An astronaut figure with a Wi-Fi camera in its head has hollow arms that users pose by hand. Needed is the outer half of the left arm, which also houses the antenna.

Measured outward from the figure's middle, ahead of the shoulder axis, and up from the ground:

- The inner half meets it on a curved seam: 49.8 out at height 60 (1.5 to 21.8 ahead), 49.4 at 87 (−11.3 to 9.3), 42.6 at 110 (−7.8 to 17.2). The arm ends at heights 52 and 121.
- The inner half has two 1.6 mm dowels, at 11.5 ahead, height 60, and at 5 ahead, height 101.5. They reach 2.7 mm past the seam.
- Antenna: a self-adhesive strip of 6 × 22 × 0.3 mm, upright, centred 1.5 ahead at height 82, with a 1.1 mm lead from the shoulder.
- Nothing may reach beyond 66 out.
- A hand may push the fingertips with 17 N.
- 60,000 a year, with sleeve and glove details that suit a space suit.

Radio waves have to pass through this half, which rules out metal, and 60,000 a year pays for a mould. I use ABS with a 1.6 mm wall. The skin leans in by 2° from the seam so that the glossy surface releases.

Two 3.6 mm posts receive the inner half's dowels in 1.75 mm holes, each post backed by a gusset. They line up the long curved seam while the cement sets, and the cemented shell then takes the push at the fingers.

The wall is curved where the antenna goes. Three ribs, 8 mm apart and 6 mm wide, end in one flat plane 53.6 mm out, and the strip sticks to their tips.

The suit's details are moulded in. There is an oval shoulder pad 0.9 mm proud, an elbow crease and a sloping cuff line 0.5 mm deep, and an 8 mm wrist disc with a shallow dial. The disc is the outermost point, at 59.8 mm.

The model, in CadQuery:

```python
"""Left arm outer."""

import math
import cadquery as cq

FAR = 140  # reach of a cut that goes through everything
LIMB_WALL = 1.6
SKIN_DRAFT, DRAFT = 2.0, 0.6  # on faces that show, and on bosses and ribs
SEAM = 0.1
PLAY = 0.2
RIB = 1.2
POST_D = 3.6
POST_GUSSET = (10, 1.1)
DOWEL_D = 1.6
GROOVE_DEEP = 0.5
ARM = [(52.3, 10, 16.5, 47, 51.2, 49.0), (53.5, 6.5, 19.6, 45.6, 54.3, 49.2), (56, 3.5, 21.6, 44.8, 57, 49.5), (60, 1.5, 21.8, 44, 58.5, 49.8),
       (64, -0.5, 19, 42.7, 58.9, 50.1), (68, -3.3, 16.2, 41.5, 58.5, 50.3), (72, -4.5, 13, 42, 57.8, 50.4), (75, -6, 11.8, 42.3, 57.7, 50.4),
       (79, -9.3, 9.4, 41.3, 58.4, 50.2), (83, -11, 10.4, 39.9, 58.7, 49.8), (87, -11.3, 9.3, 38.8, 58.7, 49.4), (91, -10.8, 11.4, 37.8, 58.5, 48.8),
       (95, -9.8, 11.7, 36.8, 58, 47.9), (97, -8.6, 12.4, 35.8, 56.8, 47.3), (98.6, -7.2, 13.8, 34.4, 54.1, 46.7), (101, -7.3, 15.7, 32.2, 53.7, 45.8), (105, -7.8, 17, 29, 53.2, 44.3),
       (110, -7.8, 17.2, 27, 52.3, 42.6), (115, -6.5, 16, 27, 50, 41), (118, -4.4, 14, 28, 47, 39.8), (120, -1.8, 11.4, 30, 43.8, 39), (121, 1.5, 8, 33, 40.6, 38.6)]
ARM_FULL, ARM_X = 2.3, 36.1
PAD_AT, PAD_SIZE, PAD_PROUD = (4.6, 111.2), (8.2, 7.2), 0.9
ELBOW_Z, CUFF_AT, CUFF_SLOPE, CREASE_WIDE = 99, (6, 68), 13, 0.8
WRIST_AT, WRIST_D, WRIST_X, DIAL_D, DIAL_DEEP = (5.6, 68.8), 8, 59.8, 5.4, 0.3
ARM_PINS = [(11.5, 60, 49.8), (5, 101.5, 45.7)]  # y, z, seam
ANTENNA_AT, ANTENNA_SIZE = (53.6, 1.5, 82), (0.3, 6, 22)


def pin(tip, d, length, draft=DRAFT, way=1):
    """A round boss or core pin, d across at its tip, that widens along X (way 1) or -X (way -1) by its draft."""
    root = d / 2 + length * math.tan(math.radians(draft))
    return cq.Workplane(obj=cq.Solid.makeCone(d / 2, root, length, cq.Vector(*tip), cq.Vector(way, 0, 0)))


def rib(tip, wide, thick, length, draft=DRAFT):
    """A rib, wide (along Y) by thick at its tip, that widens along X by its draft."""
    more = length * math.tan(math.radians(draft))
    plane = cq.Plane(origin=tip, xDir=(0, 1, 0), normal=(0, 0, -1))
    return cq.Workplane(plane).wedge(wide, length, thick, -more, -more, wide + more, thick + more, centered=(True, False, True))


def faired(rows):
    """Rows at fine steps, on curves that pass through the given ones and never overshoot them."""
    steps = [chord(a, b) for a, b in zip(rows, rows[1:])]
    rates = [[(v - u) / h for u, v in zip(a, b)] for a, b, h in zip(rows, rows[1:], steps)]
    slopes = [rates[0], *([2 * p * q / (p + q) if p * q > 0 else 0 for p, q in zip(a, b)] for a, b in zip(rates, rates[1:])), rates[-1]]
    fine = []
    for k, h in enumerate(steps):
        count = math.ceil(8 * h)
        for t in (i / count for i in range(count)):
            fine.append([(1 + 2 * t) * (1 - t) ** 2 * a + t * (1 - t) ** 2 * h * p + t * t * (3 - 2 * t) * b + t * t * (t - 1) * h * q
                         for a, b, p, q in zip(rows[k], rows[k + 1], slopes[k], slopes[k + 1])])
    return [*fine, list(rows[-1])]


def chord(a, b):
    return math.hypot(b[0] - a[0], max(abs(v - u) for u, v in zip(a[1:], b[1:])))


def inset(rows, wall):
    """The rows of the surface that lies wall inside these (outside, if negative)."""
    low, high = rows[0][0] + max(wall, 0), rows[-1][0] - max(wall, 0)
    least, inner = min if wall > 0 else max, []
    for z in (low + (high - low) * k / 300 for k in range(301)):
        near = [(row, math.copysign(math.sqrt(wall**2 - (row[0] - z) ** 2), wall)) for row in rows if abs(row[0] - z) <= abs(wall)]
        seam = min(near, key=lambda pair: abs(pair[0][0] - z))[0][4]
        inner.append([z, -least(-row[1] - off for row, off in near), least(row[2] - off for row, off in near), least(row[3] - off for row, off in near), seam])
    return [row for row in inner if row[2] - row[1] > 2 and row[3] - row[4] > 0.3]


def evenly(rows, count):
    """So many rows at even steps: a loft through uneven sections bulges."""
    run, out, k = [0], [], 0
    for a, b in zip(rows, rows[1:]):
        run.append(run[-1] + chord(a, b))
    for s in (run[-1] * i / (count - 1) for i in range(count)):
        while k < len(rows) - 2 and run[k + 1] < s:
            k += 1
        out.append([u + (v - u) * (s - run[k]) / (run[k + 1] - run[k]) for u, v in zip(rows[k], rows[k + 1])])
    return out


def section(row, full, slope):
    """Half a superellipse that stands on the seam and leans in by the draft; its plane falls by slope along X."""
    z, start, end, crest, seam = row
    half, high = (end - start) / 2, crest - seam
    lean = min(high * math.tan(math.radians(SKIN_DRAFT)), half / 2)
    origin, points = cq.Vector(seam, start + half, z), []
    for t in (math.pi * k / 14 for k in range(15)):
        size = (abs(math.cos(t)) ** full + abs(math.sin(t)) ** full) ** (-1 / full)
        u, h = (half - lean * size * math.sin(t)) * size * math.cos(t), high * size * math.sin(t)
        points.append(origin + cq.Vector(h, u, -slope * h))
    ends = [cq.Vector(h, -lean, -slope * h) * (math.pi / 14) for h in (high, -high)]
    curve = cq.Edge.makeSpline(points, tangents=ends, parameters=list(range(15)), scale=False)
    return cq.Wire.assembleEdges([curve, cq.Edge.makeLine(points[-1], points[0])])


def arm_body(wall=0.0, past=-0.02):
    """The outer half of the right arm, lofted through level rows (z, from, to, crest, seam).
    wall: the surface so far inside. past: it begins so far behind the seam."""
    rows = [(z, back, front, outer, seam) for z, back, front, _, outer, seam in ARM]
    fine, (low, high) = faired(rows), (rows[0][0], rows[-1][0])
    wires = []
    for z, start, end, crest, seam in evenly(inset(fine, wall) if wall else fine, 52):
        slope = math.tan(math.radians(-2 + 4 * (z - low) / (high - low)))
        wires.append(section((z + slope * past, start, end, crest, seam - past), ARM_FULL, slope))
    return cq.Workplane(obj=cq.Solid.makeLoft(wires))


def arm_creases():
    cuff = (
        cq.Workplane("XY")
        .box(4 * FAR, 4 * FAR, CREASE_WIDE)
        .rotate((0, 0, 0), (1, 0, 0), CUFF_SLOPE)
        .translate((0, *CUFF_AT))
    )
    elbow = (
        cq.Workplane("XY", origin=(ARM_X + 4, -FAR, ELBOW_Z - CREASE_WIDE / 2))
        .box(FAR - ARM_X - 4, PAD_AT[0] + FAR, CREASE_WIDE, centered=False)
    )
    return cuff.union(elbow).cut(arm_body(GROOVE_DEEP, 1))


def make_right_arm_outer():
    pad = (
        cq.Workplane("YZ", origin=(ARM_X + 9, *PAD_AT))
        .ellipse(*PAD_SIZE)
        .extrude(FAR)
        .intersect(arm_body(-PAD_PROUD))
    )

    wrist = (
        pin((WRIST_X, *WRIST_AT), WRIST_D, 5, 3, way=-1)
        .faces(">X").edges().fillet(0.7)
        .cut(pin((WRIST_X - DIAL_DEEP, *WRIST_AT), DIAL_D - 2 * DIAL_DEEP, DIAL_DEEP, 45))
    )

    room = arm_body(LIMB_WALL, 1)
    for y, z, x in ARM_PINS:  # posts for the dowels, each with a gusset
        room = room.cut(pin((x + PLAY + 0.6, y, z), POST_D, FAR / 4))
        room = room.cut(rib((x + PLAY + 1.2, y, z), *POST_GUSSET, FAR / 4))
    x, y, z = ANTENNA_AT
    for step in (-8, 0, 8):
        room = room.cut(rib((x, y, z + step), ANTENNA_SIZE[1], RIB, 10))

    part = arm_body().cut(arm_creases()).union(pad).union(wrist).cut(room)
    for y, z, x in ARM_PINS:
        part = part.cut(pin((x, y, z), DOWEL_D + 1.5 * SEAM, 6, -DRAFT))
    return part


result = make_right_arm_outer().mirror("YZ")
```
